The tray carries a drone's battery between four legs and keeps the legs from spreading. Datum: midway between the four clamp screws, x across, y to the rear, z up.
- Clamps: M4 screws through flat faces that lean 15° and stand wider apart below. At x ±131.5, y ±54, z 0 each screw's axis is 1 mm inward of its face. The tray must hold the threads.
- Battery: 150 mm in x, 190 in y, 75 high, 4.3 kg, centred at y 28, on a 2 mm pad. It comes out to the rear by hand.
- Two straps 20 mm wide go round it, 108 mm apart.
- The tank's top is at z 7; screw heads under the hub are at z 98 above the battery and at z 97 above its way out.
- Hard landing: 230 N from the battery.
- 100 a year.

A flat floor, leaning flanges and two stops make one sheet part, laser cut and bent. 5052-H32 takes the bends without cracking; the sheet is 2 mm with a 2 mm inner radius.

The floor's top lies at z 12.6, clear of the tank. The battery then ends 7 mm below the lowest screw heads on its way out, and that decides the stops. The front lip is 25 mm high. The rear one rises only 5 mm above the pad, so a lift of 6 mm lets the battery slide out, with 1 mm left under the heads.

Wings run out to 20 mm flanges, bent to the clamps' lean, with holes for M4 clinch nuts. Windows save weight. Beside each wing window two 26 mm strips remain. The battery sits rearward, so each rear strip carries about 88 N: 88 N × 41 mm = 3.6 N m, or 210 MPa if the clamps only hinged. Yield is 190 MPa, so the clamped flanges must help, and the tray needs a load test. Four slots take the straps.

The part in build123d (millimetres):

```python
"""Battery tray. Here z = 0 is the floor's underside, 10.6 above the brief's datum; x and y are the brief's."""

from functools import cache
from math import atan2, cos, hypot, radians, sin, tan
from build123d import *

CLINCH_M4_HOLE = 5.4
SKID_X = 250
GRIP_D = 34
SKID_Z = GRIP_D / 2
LEG_Y = 75
LEG_SPLAY = 15
CLIP_R = 13.5
CLIP_SCREW_X = 21
CLIP_RUN = 350  # up the leg from the skid
TRAY_Z, TRAY_T, TRAY_Y, TRAY_W = 414, 2, 28, 168  # clamped to the legs, which it ties together
TRAY_WING, TRAY_FLANGE, TRAY_SCREW = 128, 20, 12  # length of the wings; their flanges and screws, down from the bend
TRAY_LIPS, TRAY_LIP_W, TRAY_PLAY = (25, 9), 120, 0.5  # front and back stops of the battery, which is lifted over the back one
TRAY_WINDOW, TRAY_WINDOWS, WING_WINDOW = (50, 24, 6), (60, 36, 2, 5), (102, 30, 76)  # size; pitches and counts; distance out, size
BATTERY_SIZE, STRAP_PITCH, STRAP_W, STRAP_T = (150, 190, 75), 108, 20, 2


def bent(points, thickness, plane):
    """The section of a sheet whose middle runs through the points; its bends have an inner radius of one thickness."""
    with BuildSketch(plane) as s:
        with BuildLine():
            FilletPolyline(*points, radius=1.5 * thickness)
        trace(line_width=thickness)
    return s.sketch


ON_FLOOR = (Align.CENTER, Align.CENTER, Align.MIN)


def leg_place(sx, sy, run=0):
    """On a leg's axis, run above the skid: z up the leg, x away from the tank."""
    return Pos(sx * SKID_X, sy * LEG_Y, SKID_Z) * Rot(0, 0, 90 - 90 * sx) * Rot(0, -LEG_SPLAY, 0) * Pos(0, 0, run)


def clamp_place(sx, sy, run=CLIP_RUN):
    """The ear of each clamp points to the other leg of its side."""
    return leg_place(sx, sy, run) * Rot(0, 0, -90) * Rot(0, 90 - 90 * sx * sy, 0)


def clamp_screw(at, inside):
    """On a clamp's screw, so far inside its face; z points away from the tank."""
    return at * Pos(CLIP_SCREW_X, -CLIP_R - inside, 0) * Rot(-90, 0, 0)


def inside_legs(z, inset):
    """The x, at the height z, of a plane that runs so far inside the legs' axes."""
    return SKID_X - (z - SKID_Z) * tan(radians(LEG_SPLAY)) - inset / cos(radians(LEG_SPLAY))


LEGS = [(sx, sy) for sx in (1, -1) for sy in (1, -1)]
STRAP_X, STRAP_YS = BATTERY_SIZE[0] / 2 + STRAP_T / 2, (TRAY_Y - STRAP_PITCH / 2, TRAY_Y + STRAP_PITCH / 2)
TRAY_KNEE = inside_legs(TRAY_Z + TRAY_T / 2, CLIP_R + TRAY_T / 2)  # bends, in the middle of the sheet
TRAY_ENDS = [TRAY_Y + side * (BATTERY_SIZE[1] / 2 + TRAY_PLAY + TRAY_T / 2) for side in (-1, 1)]
TRAY_RUN = hypot(SKID_X - TRAY_KNEE, TRAY_Z + TRAY_T / 2 - SKID_Z) * cos(atan2(SKID_X - TRAY_KNEE, TRAY_Z + TRAY_T / 2 - SKID_Z) - radians(LEG_SPLAY)) - TRAY_SCREW
TRAY_NUTS = [Pos(0, 0, -TRAY_Z) * clamp_screw(clamp_place(*leg, TRAY_RUN), TRAY_T) for leg in LEGS]
WING_SECTION = [(TRAY_KNEE + TRAY_FLANGE * sin(radians(LEG_SPLAY)), TRAY_T / 2 - TRAY_FLANGE * cos(radians(LEG_SPLAY))), (TRAY_KNEE, TRAY_T / 2)]


def tray_windows():
    with BuildSketch() as s:
        with Locations((0, TRAY_Y)):
            with GridLocations(*TRAY_WINDOWS):
                RectangleRounded(*TRAY_WINDOW)
        with GridLocations(2 * WING_WINDOW[0], 0, 2, 1):
            RectangleRounded(*WING_WINDOW[1:], TRAY_WINDOW[2])
        with Locations([(x, y) for x in (-STRAP_X, STRAP_X) for y in STRAP_YS]):
            SlotOverall(STRAP_W + 5, 4.5, rotation=90)
    return s.sketch


@cache
def make_battery_tray():
    middle, (front, back) = TRAY_T / 2, TRAY_ENDS
    with BuildPart() as p:
        with BuildSketch():
            with Locations((0, TRAY_Y)):
                Rectangle(TRAY_W, back - front - 3 * TRAY_T)
        extrude(amount=TRAY_T)
        extrude(bent([*WING_SECTION, *((-x, z) for x, z in WING_SECTION[::-1])], TRAY_T, Plane.XZ), TRAY_WING / 2, both=True)
        extrude(bent([(front, TRAY_LIPS[0]), (front, middle), (back, middle), (back, TRAY_LIPS[1])], TRAY_T, Plane.YZ), TRAY_LIP_W / 2, both=True)
        extrude(tray_windows(), TRAY_T, mode=Mode.SUBTRACT)
        with Locations(TRAY_NUTS):
            Cylinder(CLINCH_M4_HOLE / 2, TRAY_T, align=ON_FLOOR, mode=Mode.SUBTRACT)
    return p.part


result = make_battery_tray()
```
